Each track of our dredging crawler needs a cover over the open side of its loop, against banks, culvert walls and feet. It screws to the outer frame plate through four 22 mm spacers, into M8 threads 248 apart lengthwise, at heights of 106 and 156 above the ground. From the middle of these threads the sprocket's axis lies 298 to the rear and the idler's 314 to the front, both 150 high. The belt's edge stands 9 mm proud of the frame plate, and its guide horns let it wander 2.5 mm to either side. Inside the loop, near the belt's edge, there is free height from 35, the top of the lower run, to 265, the underside of the upper run. Keep clear of the moving belt. Expect mud, knocks and hands. 80 a year.

The guard is 784 long and stands out 268 mm past its screws at each end, where a flat sheet would bend easily, so I fold both long edges inward by 20°, which makes the sheet almost three times as stiff. The flat is 128 high and the lips bring it to 173, from 37.5 to 210.5 above the ground, inside the free height. A lip takes up 7.2 of the spacers' 22 mm, so its tip is 5.7 mm outside the edge of a belt that runs true, 3.2 mm outside one that has wandered by its 2.5 mm, and 2.5 mm above the lower run. A fold of 35° would make the sheet seven times as stiff, but its tip would stand only 0.4 mm outside the belt's edge: a belt that wanders would get 2.1 mm under the lip, and a stone that lifts the lower run would press it on the steel.

It is 4.76 mm S235, laser-cut and bent twice, which needs no special tooling. The rounded ends run past both wheel axes. The lips stop 48 mm short of each end, so each bend is a plain straight line, and their corners have a 30 mm radius so that they don't catch. Four chevrons are cut in the same pass. The edges are broken on both faces, since people handle it.

The part in FreeCAD (millimetres):

```python
"""Guard, lying flat: X runs along the track from the middle of the threads, Y is the height above the ground, and Z points outward from the spacers' ends."""

from math import acos, atan2, cos, hypot, sin
import FreeCAD as App
import Part
from FreeCAD import Vector

SIDES = (-1, 1)
T5 = 4.76
BEND_R = 6
CLEAR = {6: 6.6, 8: 9, 10: 11, 12: 13.5, 16: 17.5}
GUARD_L = 784
GUARD_LOW = 60
GUARD_FOLD = 188
GUARD_LIP = 20
GUARD_BEND = 20  # at 35 the belt could wander under the lip
GUARD_BOLTS = [(a * 124, z) for a in SIDES for z in (106, 156)]
CHEVRON_Z, CHEVRON_H, CHEVRON_TIPS = 122, 45, (272, 318)


def outline(*corners):
    """A face through corners (x, y) or (x, y, z)."""
    points = [Vector(*c) for c in corners]
    return Part.Face(Part.makePolygon(points + points[:1]))


lip_half, middle = GUARD_L / 2 - 48, (GUARD_LOW + GUARD_FOLD) / 2
rise, r = GUARD_FOLD - middle, GUARD_FOLD - middle - 1

# Lip: the bend, then the flat strip beyond it
fold, fold_dir = Vector(0, rise, -BEND_R), Vector(-1, 0, 0)
bend = outline((-lip_half, rise, 0), (lip_half, rise, 0), (lip_half, rise, T5), (-lip_half, rise, T5)).revolve(fold, fold_dir, GUARD_BEND)
strip = outline((-lip_half, rise), (lip_half, rise), (lip_half - 30, rise + GUARD_LIP), (30 - lip_half, rise + GUARD_LIP)).extrude(Vector(0, 0, T5))
corners = [e for e in strip.Edges if abs(e.Length - T5) < 0.01 and abs(e.CenterOfMass.y - rise - GUARD_LIP) < 0.01]
strip = strip.makeFillet(30, corners)
strip.rotate(fold, fold_dir, GUARD_BEND)
lip = bend.fuse(strip).removeSplitter()

# Plate: round ends, with straight tangents to the ends of the folds
end_x = GUARD_L / 2 - r
angle = atan2(rise, lip_half - end_x) - acos(r / hypot(lip_half - end_x, rise))
tx, ty = end_x + r * cos(angle), r * sin(angle)
edges = [
    Part.LineSegment(Vector(lip_half, GUARD_FOLD, 0), Vector(-lip_half, GUARD_FOLD, 0)),
    Part.LineSegment(Vector(-lip_half, GUARD_FOLD, 0), Vector(-tx, middle + ty, 0)),
    Part.Arc(Vector(-tx, middle + ty, 0), Vector(-GUARD_L / 2, middle, 0), Vector(-tx, middle - ty, 0)),
    Part.LineSegment(Vector(-tx, middle - ty, 0), Vector(-lip_half, GUARD_LOW, 0)),
    Part.LineSegment(Vector(-lip_half, GUARD_LOW, 0), Vector(lip_half, GUARD_LOW, 0)),
    Part.LineSegment(Vector(lip_half, GUARD_LOW, 0), Vector(tx, middle - ty, 0)),
    Part.Arc(Vector(tx, middle - ty, 0), Vector(GUARD_L / 2, middle, 0), Vector(tx, middle + ty, 0)),
    Part.LineSegment(Vector(tx, middle + ty, 0), Vector(lip_half, GUARD_FOLD, 0)),
]
guard = Part.Face(Part.Wire([e.toShape() for e in edges])).extrude(Vector(0, 0, T5))

for s in SIDES:
    for tip in CHEVRON_TIPS:
        chevron = outline((s * tip, CHEVRON_Z), (s * (tip - 52), CHEVRON_Z + CHEVRON_H), (s * (tip - 22), CHEVRON_Z), (s * (tip - 52), CHEVRON_Z - CHEVRON_H))
        guard = guard.cut(chevron.extrude(Vector(0, 0, T5)))
for x, y in GUARD_BOLTS:
    guard = guard.cut(Part.makeCylinder(CLEAR[8] / 2, T5, Vector(x, y, 0)))

for turn in (0, 180):
    placed = lip.rotated(Vector(0, 0, 0), Vector(0, 0, 1), turn).translated(Vector(0, middle, 0))
    guard = guard.fuse(placed)

result = guard.removeSplitter()
Part.show(result)
```
